A satellite antenna on a sweeper's mast needs a guard against branches, which should also carry the machine's signal colour. Positions are from the forward of two screw holes in the flat steel wing below; the other hole is 18 mm behind it, and 4.2 mm tapping screws come up from underneath, reaching 14 mm. The antenna, 40 mm across and 36 mm high, is centred 35 mm ahead. A cowl roof, 52 mm above the wing, begins 125 mm ahead, at the top of a slope that starts 58 mm ahead and 12 mm above the wing, and a lidar on the roof needs a free view from 24 mm above that roof. The guard must not block radio reception from above. It stands in sun and rain. 200 are made a year.

Steel over the antenna would shade it from the satellites, so the guard is plastic: ABS, routed from plate 38 mm thick and painted. At 200 a year a solid routed piece needs no mould, and its side profile is one continuous cut.

It stands on a 41 mm long foot behind the antenna and arches forward over it. The underside is 44 mm above the wing, 8 mm over the antenna. The tip runs on above the cowl's roof with a 1 mm gap: it doesn't rattle there, but a push on the tip first bends the arch and pulls on the foot's screws, but at some 30 N it closes the gap and the roof takes the rest. Of a push nearer the foot, the screws keep a share. The top stays 13 mm above the roof, below the lidar's view.

Two blind holes in the foot, 3.4 mm across and 15 mm deep, take the tapping screws, so no screw shows from above and no water gets in.

The part in CadQuery (millimetres):

```python
"""Mast crest. x to the right, y forward, z up, from the machine's origin on the floor: the forward screw hole is at y = 556, the wing's top at z = 1270."""

import cadquery as cq

COWL_TOP = 1322
WING_TOP = 1270
CREST_X = 19
CREST_SCREWS = [(0, 538), (0, 556)]
CREST_HOLE = (3.4, 15)

crest_outline = [
    (525, WING_TOP),
    (566, WING_TOP),
    (568, 1314),
    (662, 1314),
    (679, COWL_TOP + 1),
    (716, COWL_TOP + 1),
    (724, 1335),
    (560, 1331),
]
crest_rounds = [(568, 1314, 6), (662, 1314, 6), (724, 1335, 3), (560, 1331, 10)]

part = cq.Workplane("YZ").polyline(crest_outline).close().extrude(CREST_X, both=True)
for y, z, r in crest_rounds:
    part = part.edges(cq.selectors.NearestToPointSelector((0, y, z))).fillet(r)

# screw holes with a conical end
d, depth = CREST_HOLE
screw_hole = (
    cq.Workplane("XZ")
    .polyline([(0, 0), (d / 2, 0), (d / 2, depth), (0, depth + 0.3 * d)])
    .close()
    .revolve(360, (0, 0), (0, 1))
)
for x, y in CREST_SCREWS:
    part = part.cut(screw_hole.translate((x, y, WING_TOP)))

result = part
```
